The robot's elbow is driven by a toothed belt from a pulley that stands still at the shoulder. That one has 76 teeth, and the elbow must turn exactly twice as far as the shoulder. Your piece is the pulley at the elbow.

It hangs under the elbow's hub. Measure down from the floor of the hub's recess, which is 33 mm across and 1 deep. Six M2.5 countersunk screws come through the hub on a 27 mm circle and reach 6.5 mm down. The belt is AT3 (3 mm pitch), 12 wide, and runs from 2 to 14. A flanged idler elsewhere guides it. A fixed post of 20 mm passes through the middle, and its foot begins at 15.5.

The belt pulls with 413 N at most. The place is closed but belongs to a clean-room machine, so no rust and no loose coating. Yearly need: 150.

Twice the angle from 76 teeth means 38 teeth. At 3 mm pitch that gives a tip diameter of 38 × 3 / π - 0.4 = 35.89 mm.

At this volume I don't cut teeth. The pulley is turned from bought aluminium bar that is already hobbed, then tapped and left bare. The teeth run straight through, 13 mm long for the 12 mm belt, and without flanges, since the idler guides it.

On top a spigot of 32.96 centres the pulley in the hub. It lies inside the tooth roots, so turning removes the teeth there completely. It is 1.5 high in a recess 1 deep, which holds the teeth 0.5 clear of the hub.

The bore is 21, so the post passes with 0.5 mm all round. The M2.5 threads sit midway between bore and spigot, with 1.7 mm of metal each side. The peak torque of 413 × 0.0181 = 7.5 N m puts 93 N on each screw. Below, 1 mm is left to the post's foot.

The part in CadQuery (millimetres):

```python
"""Elbow pulley. Screwed under the elbow hub. Its origin is the foot of its teeth."""

import math
import cadquery as cq


def circle(pcd, count, start=0, about=(0, 0)):
    """Points on a bolt circle."""
    turns = [math.radians(start + 360 * k / count) for k in range(count)]
    return [(about[0] + pcd / 2 * math.cos(t), about[1] + pcd / 2 * math.sin(t)) for t in turns]


PITCH = {2.5: 0.45, 3: 0.5, 4: 0.7, 5: 0.8, 6: 1, 8: 1}
PILOT = 0.04
FLOAT = 0.5  # gap between the teeth and the hub
EDGE = 0.3  # lead-in on turned edges
ELBOW_TEETH = 38
TOOTH_PITCH, PITCH_LINE, GROOVE_DEPTH, GROOVE_W, TEETH_H = 3, 0.2, 1, (1.6, 2.45), 13
PULLEY_D = round(ELBOW_TEETH * TOOTH_PITCH / math.pi - 2 * PITCH_LINE, 2)
PIVOT_NECK = 20
ELBOW_SPIGOT, ELBOW_PULLEY_SCREWS = (33, 1), circle(27, 6)


def tapped(body, points, m, depth):
    """A blind thread, with its core hole three pitches deeper."""
    return (
        body
        .pushPoints(points).hole(m, depth)
        .pushPoints(points).hole(m - PITCH[m], depth + 3 * PITCH[m])
    )


def groove():
    """The corners of one tooth gap of an AT3 pulley, on the x axis."""
    tip, (floor, mouth) = PULLEY_D / 2, GROOVE_W
    side = [(tip - GROOVE_DEPTH, floor / 2), (math.sqrt(tip**2 - mouth**2 / 4), mouth / 2)]
    return [(x, -y) for x, y in reversed(side)] + side


def grooves(teeth):
    """All its gaps, from the foot of the teeth up."""
    gap = cq.Workplane("XY").polyline(groove() + [(PULLEY_D / 2 + 1, 0)]).close().extrude(TEETH_H).val()
    return cq.Workplane("XY").polarArray(0, 0, 360, teeth).eachpoint(lambda loc: gap.moved(loc))


bore, tip = (PIVOT_NECK + 1) / 2, PULLEY_D / 2
spigot, top = (ELBOW_SPIGOT[0] - PILOT) / 2, TEETH_H + ELBOW_SPIGOT[1] + FLOAT

pulley = (
    cq.Workplane("XZ")
    .polyline([
        (bore, EDGE),
        (bore + EDGE, 0),
        (tip, 0),
        (tip, TEETH_H),
        (spigot, TEETH_H),
        (spigot, top - EDGE),
        (spigot - EDGE, top),
        (bore + EDGE, top),
        (bore, top - EDGE),
    ])
    .close()
    .revolve(360, (0, 0), (0, 1))
    .cut(grooves(ELBOW_TEETH))
    .copyWorkplane(cq.Workplane("XY", origin=(0, 0, top)))
)

result = tapped(pulley, ELBOW_PULLEY_SCREWS, 2.5, 8)
```
